- Each end of a 10 kV winding, cast in epoxy, comes out at one of these. Copper bars are bolted to it.
- Datum: the contact face, which stands 1 proud of the resin round it.
- Front: an M10 bolt reaches 17.5 deep and clamps one or two bars. The joint carries up to 29 A.
- Back: the winding's outer face lies 36 behind the datum. Its copper strip, 6.3 wide and 1.4 thick, is joined to the insert before casting.
- Liquid resin surrounds the insert under vacuum and must not get into the thread.
- Buried edges must not start partial discharge. Resin at up to about 115 °C.
- 1,800 a year.

Brass C360 turns quickly, carries 29 A without notice and brazes to copper, so this is a bar-turned part: 18 in diameter and 30 long. That leaves 6 behind it for the strip and some resin before the winding.

The hole is blind. It is tapped 20.5 deep for a bolt that reaches 17.5, and drilled to 25. The drill's point ends about 2.5 short of the back, which stays closed to resin and whole for brazing.

A groove 4 wide and 1 deep, centred 10 behind the face, fills with resin and keys the insert against being pulled out. Because the face stands proud, the bars bear on brass and the bolt's clamping force doesn't load the resin. The buried rim is rounded to 1.5 to keep the field low; the front rim has only a 0.5 chamfer. The groove's two outer edges are buried too. Left sharp, they could start partial discharge, so they are rounded to 0.5.

With a smooth, round outside, only the resin's bond and the brazed strip would keep the insert from turning when the bolt is tightened. So it has a straight knurl of pitch 1, 0.3 deep and 14 long, between the groove and the rounded rim. If 30 N m from the bolt reached its 56 ridges, they would press on the resin with 15 MPa. The crests are rounded to 0.5 and lie 0.1 below the outside, so both ends of the knurl run in under rounded shoulders and leave no sharp edge in the resin.

CAD program (CadQuery, mm):

```python
"""Terminal insert."""

import math
import cadquery as cq

COIL_INSERT_L = 30
INSERTS = {10: (18, 20.5, 25), 8: (16, 18, 22)}  # thread: outside, tapped depth, drilled depth
INSERT_GROOVE = (4, 1, 10)  # width, depth, distance from the face
INSERT_EDGE, INSERT_BACK_R = 0.5, 1.5  # the buried end is rounded against partial discharge
INSERT_LIP_R = 0.5  # and so are the edges of the groove and of the knurl's seat
KNURL_SEAT = (14, 1, 20.5)  # width, depth, distance from the face; the knurled core fills it up again
KNURL_PITCH, KNURL_CREST, KNURL_VALLEY = 1, 0.1, 0.4  # crests and valleys lie so far below the outside
THREAD_PITCH = {4: 0.7, 5: 0.8, 6: 1, 8: 1.25, 10: 1.5, 12: 1.75, 16: 2}
DRILL_ANGLE = 118


def tap_drill(d):
    return round(d - THREAD_PITCH[d], 1)


def drill_point(d):
    """The height of a twist drill's cone."""
    return d / 2 / math.tan(math.radians(DRILL_ANGLE / 2))


def ring_groove(radius, width, depth, at):
    """What a groove takes away; its middle lies so far behind the face."""
    return (
        cq.Workplane("XY", origin=(0, 0, -at - width / 2))
        .circle(radius + depth)
        .circle(radius - depth)
        .extrude(width)
    )


def knurled_core(radius):
    """Each ridge is one arc from valley to valley. The ends lie hidden under the seat's rounded shoulders."""
    width, _, at = KNURL_SEAT
    crest, valley = radius - KNURL_CREST, radius - KNURL_VALLEY
    count = round(2 * math.pi * crest / KNURL_PITCH)
    half = math.pi / count
    core = cq.Workplane("XY", origin=(0, 0, -at - width / 2 - INSERT_LIP_R)).moveTo(valley * math.cos(half), -valley * math.sin(half))
    for k in range(count):
        top, end = 2 * k * half, (2 * k + 1) * half
        core = core.threePointArc((crest * math.cos(top), crest * math.sin(top)), (valley * math.cos(end), valley * math.sin(end)))
    return core.close().extrude(width + 2 * INSERT_LIP_R)


def insert_body(thread, length):
    """Knurled brass with a groove that keys into the resin; its face lies on z = 0."""
    radius = INSERTS[thread][0] / 2
    return (
        cq.Workplane("XY", origin=(0, 0, -length))
        .circle(radius)
        .extrude(length)
        .faces(">Z")
        .edges()
        .chamfer(INSERT_EDGE)
        .faces("<Z")
        .edges()
        .fillet(INSERT_BACK_R)
        .cut(ring_groove(radius, *INSERT_GROOVE))
        .cut(ring_groove(radius, *KNURL_SEAT))
        .faces("|Z exc (<Z or >Z)")
        .edges(cq.selectors.RadiusNthSelector(-1))  # the outer edges of both
        .fillet(INSERT_LIP_R)
        .union(knurled_core(radius))
    )


body = insert_body(10, COIL_INSERT_L)
thread = 10
mouth = INSERT_EDGE

_, tapped, drilled = INSERTS[thread]
core = tap_drill(thread)
drill = (
    cq.Workplane("XZ")
    .polyline([(0, 0), (0, -drilled - drill_point(core)), (core / 2, -drilled), (core / 2, 0)])
    .close()
    .revolve(360, (0, 0), (0, 1))
)

result = (
    body.faces(">Z")
    .workplane(origin=(0, 0, 0))
    .cskHole(thread, thread + 2 * mouth, 90, depth=tapped)
    .cut(drill)
)
```
